Two of these go on a rover's rear axle, one carrying the chain sprocket and the other the brake disc. Datum is the face that touches the axle bearing's inner ring, which is 32 in diameter. The axle is 25, with an 8 × 7 × 32 key. The bearing sits in a tube whose mouth, 47.5 inside and 55 outside, reaches 10 past the datum and doesn't turn. Sprocket or disc has a bore of 40.2 and four 6.6 holes on a 62 circle; its inner face lies at 21. It is held by M6 screws from outside, set to 8 N m, which reach up to 8.3 past that face. A sleeve of 30 outside diameter presses on the far end, at 45. Worst torque is 91 N m, either way. Road spray; ten a year.

The sprocket must run true to the axle, so bore, spigot and flange face are turned in one holding from C45. The keyway is then broached and the holes tapped.

The near end is only 31.8 across, so it touches the inner ring and not the seal. It grows to 35, well clear of the tube's 47.5 mouth. The keyway's floor, 15.8 from the axis, would leave only 0.1 of wall at the near end, and its corners, at 16.3, would cut right through. Such a lip can break off beside the bearing, so after broaching it is filed back 1 mm from the end, over the keyway's width; there the wall is 1.1 in the middle and 0.6 at the corners. The flange, 80 in diameter and 8 thick, starts at 13, which leaves 3 to the tube's end; the longest screws stick out 0.3 into that gap.

Friction carries the torque: 91 N m at 31 mm is 734 N a screw, and a clamp of 6.7 kN at 0.12 holds 800. The margin is small, so the screws must be set to torque. The key bears on 24 × 3 mm: 7.3 kN gives 101 MPa. Behind the flange a 40 mm spigot runs on to the sleeve, and centres either part.

The part in build123d (millimetres):

```python
"""Drive hub. Carries either the chain sprocket or the brake disc."""

import math
from build123d import *

LOW = (Align.CENTER, Align.CENTER, Align.MIN)
AXLE_D = 25
DRIVE_HUB_L, DRIVE_FLANGE, DRIVE_FLANGE_D, DRIVE_SPIGOT, DRIVE_BOLT_R = 45, (13, 21), 80, 40, 31
KEYS = {"6x6x25": (6, 6, 25, 3.5, 2.8), "8x7x32": (8, 7, 32, 4, 3.3)}  # DIN 6885: b, h, l, t1, t2
KEY_LIP = 1  # the thin lip over the keyway is filed back so far from the near end


def ring(radius, count, start=45):
    return [(radius * math.cos(a), radius * math.sin(a)) for a in (math.radians(start + 360 * k / count) for k in range(count))]


def outline(points, plane=Plane.XY):
    """A closed outline; a third number rounds that corner."""
    with BuildSketch(plane, mode=Mode.PRIVATE) as sketch:
        with BuildLine():
            Polyline([p[:2] for p in points], close=True)
        make_face()
        for p in points:
            if len(p) == 3:
                fillet(sketch.vertices().sort_by_distance((p[0], p[1], 0))[0], p[2])
    return sketch.sketch


def spin(points):
    """Revolves a half section of (radius, height) about z."""
    revolve(outline(points, Plane.XZ), Axis.Z)


def brick(x, y, z, mode=Mode.ADD):
    with Locations((sum(x) / 2, sum(y) / 2, sum(z) / 2)):
        Box(abs(x[1] - x[0]), abs(y[1] - y[0]), abs(z[1] - z[0]), mode=mode)


def holes(d, points, top=40, depth=80):
    with Locations([(x, y, top - depth) for x, y in points]):
        Cylinder(d / 2, depth, align=LOW, mode=Mode.SUBTRACT)


def keyway(key, d, z0, z1):
    """A hub's keyway, toward +x."""
    width, _, _, _, depth = KEYS[key]
    brick((0, d / 2 + depth), (-width / 2, width / 2), (z0, z1), Mode.SUBTRACT)


r, (low, high), big, spigot = AXLE_D / 2, DRIVE_FLANGE, DRIVE_FLANGE_D / 2, DRIVE_SPIGOT / 2
with BuildPart() as hub:
    spin([(r + 0.5, 0), (15.9, 0), (17.5, 1.6), (17.5, low), (big - 0.5, low), (big, low + 0.5), (big, high - 0.5), (big - 0.5, high), (spigot, high),
          (spigot, DRIVE_HUB_L - 1), (spigot - 1, DRIVE_HUB_L), (r + 0.5, DRIVE_HUB_L), (r, DRIVE_HUB_L - 0.5), (r, 0.5)])
    keyway("8x7x32", AXLE_D, 0, DRIVE_HUB_L)
    half = KEYS["8x7x32"][0] / 2
    brick((0, spigot), (-half, half), (0, KEY_LIP), Mode.SUBTRACT)
    holes(6, ring(DRIVE_BOLT_R, 4))

result = hub.part
```
